A servo under the wing swings a hollow aileron through this lever. Measure from the hinge axis, aft and up, in mm.

- Hinge: a carbon rod, 4 in diameter, on which the lever turns.
- The pushrod's ball, 6 wide, lies against the lever's side and takes an M2 screw 16 below the axis.
- Aileron skin: 0.5 thick, its underside 8.65 below the axis. A slot 3.2 wide runs from 1 to 23 aft. Inside, the nose is round about the axis, 8.15 in radius; from there the upper skin falls aft at 13°.
- Inside, it is bonded flat against a rib. It must go in through the slot after the aileron has been closed.
- Peak servo torque is 1.0 N·m on a 16 arm, so 62 N at the screw; travel ±20°.
- Two per aircraft, 80 a year, for left and right alike.

Getting in is the hard part: the link's hole lies ahead of the slot, and so does most of the hinge bore. The lever therefore has a throat in its front edge at skin level. It enters 6.5 mm aft of its place, rises, and slides forward until the skin's edge lies in the throat with 0.2 mm to spare.

At the throat the plate is still 14.8 mm long and 3 mm thick. The link acts 9.5 mm below its upper end, so 62 N × 9.5 mm / 110 mm³ = 5 MPa. The ball's centre stands 4.5 mm beside the plate's middle, so the link also twists the throat: 62 N × 4.5 mm / 39 mm³ = 7 MPa of shear. Both are small against the 240 MPa at which 6061-T6 yields. The thickness serves the M2 thread and the bearing, not the bending.

I laser-cut it from 6061-T6, then ream the hinge bore to 4.05 mm and tap the link's hole in one jig, which fixes the 16 mm arm. The inner part reaches 16 mm aft for glue area on the rib. Corners are rounded to 1.5 mm.

The part in build123d (millimetres):

```python
"""Aileron horn."""

from build123d import *

CUT = Mode.SUBTRACT
PLAY = 0.2  # round printed and laser-cut pieces
HINGE_R = 8.65
HINGE_BORE = 4.05
HORN_SLOT = (1, 23)
ARM = 16
HORN_T = 3
HORN_L = 16

with BuildPart() as horn:
    with BuildSketch():
        throat = HORN_SLOT[0] + PLAY
        Polygon((-5, 5), (5, 5), (HORN_L, 2.4), (HORN_L, -HINGE_R - 2), (3, -ARM - 4), (-4, -ARM - 4), (-4, -ARM + 3), (throat, -10.5), (throat, -6.5), (-5, -4), align=None)
        fillet(vertices(), 1.5)
        Circle(HINGE_BORE / 2, mode=CUT)
        with Locations((0, -ARM)):
            Circle(1, mode=CUT)  # M2
    extrude(amount=HORN_T)

result = horn.part
```
